A wire basket carries up to 15 kg of goods that need air, in a delivery robot for hospitals. Four equal level rings, one above another, hold its upright wires together.
- Uprights: 2.5 mm wire on the inside of the ring. Along the long sides they stand every 25 mm from the middle out to 250 mm; along the short sides every 35 mm out to 175 mm.
- On the top ring lie 5 mm carrying wires, centred 197.5 mm to either side of the basket's middle. They lie on the long sides only from 220 mm outward, and run on past the ring's ends to the guides.
- The basket slides between guides that leave 562 mm for its length, in a module space 400 mm wide.
- Washed and disinfected often; handled with bare hands.
- 800 a year.

Frequent washing and bare hands call for stainless steel, so the ring is 304 wire, 4 mm thick, which can be resistance-welded to the uprights at every crossing.

It is bent to a rectangle of 552 x 399 mm outside. That leaves 5 mm to the guide at each end. On the long sides the wire's centre lies at 197.5 mm, straight below the carrying wires, so these don't twist the ring. The uprights pull 3.25 mm further in and twist it a little: even if the long sides carry all 15 kg, by 0.12 N m, which is 9.5 N/mm2 in the wire and harmless.

The corners are bent to a 14 mm radius at the wire's centre. The sides then stay straight to 260 and 183.5 mm, beyond the last uprights at 250 and 175 mm, and every weld is on straight wire.

The two ends meet in the middle of a long side, 0.5 mm apart, and a butt weld through the full 4 mm of the wire closes the ring. It is ground flush all round before the uprights are welded on. An upright stands exactly there, but it can't stand in for the butt weld: it touches the ring at its centre line, which would fall in the open gap, so its weld would catch only the cut edges; the gap would also hold dirt and leave sharp ends for bare hands.

CAD program (CadQuery, mm):

```python
"""Basket ring."""

import cadquery as cq

SEAM = 0.5
TRAY_W = 400
BASKET_L = 552
RING_D = 4
RING_R = 14
BAIL_D = 5
RING_X, RING_Y = (BASKET_L - RING_D) / 2, (TRAY_W - BAIL_D) / 2

path = (
    cq.Workplane("XY")
    .moveTo(SEAM / 2, -RING_Y)
    .lineTo(RING_X - RING_R, -RING_Y)
    .tangentArcPoint((RING_R, RING_R))
    .lineTo(RING_X, RING_Y - RING_R)
    .tangentArcPoint((-RING_R, RING_R))
    .lineTo(-RING_X + RING_R, RING_Y)
    .tangentArcPoint((-RING_R, -RING_R))
    .lineTo(-RING_X, -RING_Y + RING_R)
    .tangentArcPoint((RING_R, -RING_R))
    .lineTo(-SEAM / 2, -RING_Y)
    .wire()
)

end = cq.Workplane("YZ", origin=(SEAM / 2, -RING_Y, 0))
wire = end.circle(RING_D / 2).sweep(path)

# the butt weld between the ends, ground flush
weld = (
    cq.Workplane("YZ", origin=(SEAM / 2, -RING_Y, 0))
    .circle(RING_D / 2)
    .extrude(-SEAM)
)

result = wire.union(weld)
```
